Two leads from a drive wheel pass up through a slot in a 4 mm aluminium plate, whose laser-cut edge would chafe them. We need something on top of the plate that holds both leads in place and off that edge.

Measured from the slot's centre: the slot is 22 by 56 mm with 8 mm corner radii. The motor lead, 4.5 mm in diameter, passes on the long centre line 18 mm to one side; the encoder lead, 3.5 mm, passes on the same line 16 mm to the other side. Both arrive with their plugs fitted, and these are wider than the leads. Below the plate the leads hang in loose loops, because the wheel rises and falls by 8 mm. On top, the motor driver begins 23 mm from the centre line, and on the other side a circuit board's standoff 17 mm from it. Indoors, dry. 120 a year.

The leads need a soft edge and a light hold, and the plugs must get through first. A flat lid of 2 mm NBR rubber does all three. It is laser-cut, so it needs no mould.

It measures 32 by 66 mm, which laps the slot by 5 mm all round for bonding and stays clear of the driver and the standoff. Each hole is 0.3 mm smaller than its lead: 4.2 and 3.2 mm. The rubber therefore grips, and the wheel's movement stays in the loop below.

A 1.5 mm slit joins the two holes. The plugs are pushed through it while the rubber gives way, then each lead is slid along to its hole. The slit ends at the holes, so the rim stays whole and the lid can't open at its edge.

The part in CadQuery (millimetres):

```python
"""Motor lead grip. The origin is the robot's middle, level with the plate's top; the slot's centre is at (98, 0)."""

import math

import cadquery as cq

CABLE_SLOTS = {"motor": ((98, 0), 22, 56), "front": ((90, -141), 32, 24), "rear": ((0, 168), 68, 30)}  # the first two on each side
LEADS = {  # place and diameter of each lead in those slots
    "motor": {"phases": (98, 18, 4.5), "encoder": (98, -16, 3.5)},
    "front": {"scanner": (81, -136, 4), "bumper": (88, -147, 2.5), "ranger": (99, -138, 2.5)},
    "rear": {
        "battery plus": (-19, 161, 4), "battery minus": (-28, 169, 4), "left ranger": (-15, 177, 2.5), "dock minus": (-6, 177, 3), "gauge": (-10, 160, 3),
        "socket": (1, 162, 4.5), "right ranger": (17, 177, 2.5), "dock plus": (27, 162, 3),
    },
}
GRIP_T, GRIP_LAP, GRIP_SLIT, GRIP_SQUEEZE = 2, 5, 1.5, 0.3

name = "motor"

(at, width, length), leads = CABLE_SLOTS[name], list(LEADS[name].values())

result = (
    cq.Workplane("XY")
    .center(*at)
    .box(width + 2 * GRIP_LAP, length + 2 * GRIP_LAP, GRIP_T, centered=(True, True, False))
    .edges("|Z")
    .fillet(8)
)

for (x0, y0, _), (x1, y1, _) in zip(leads, leads[1:]):
    slit = (
        cq.Workplane(cq.Plane((x0, y0, 0), (x1 - x0, y1 - y0, 0), (0, 0, 1)))
        .rect(math.hypot(x1 - x0, y1 - y0), GRIP_SLIT, centered=(False, True))
        .extrude(GRIP_T)
    )
    result = result.cut(slit)

for x, y, d in leads:
    result = result.cut(cq.Workplane("XY").center(x, y).circle((d - GRIP_SQUEEZE) / 2).extrude(GRIP_T))
```
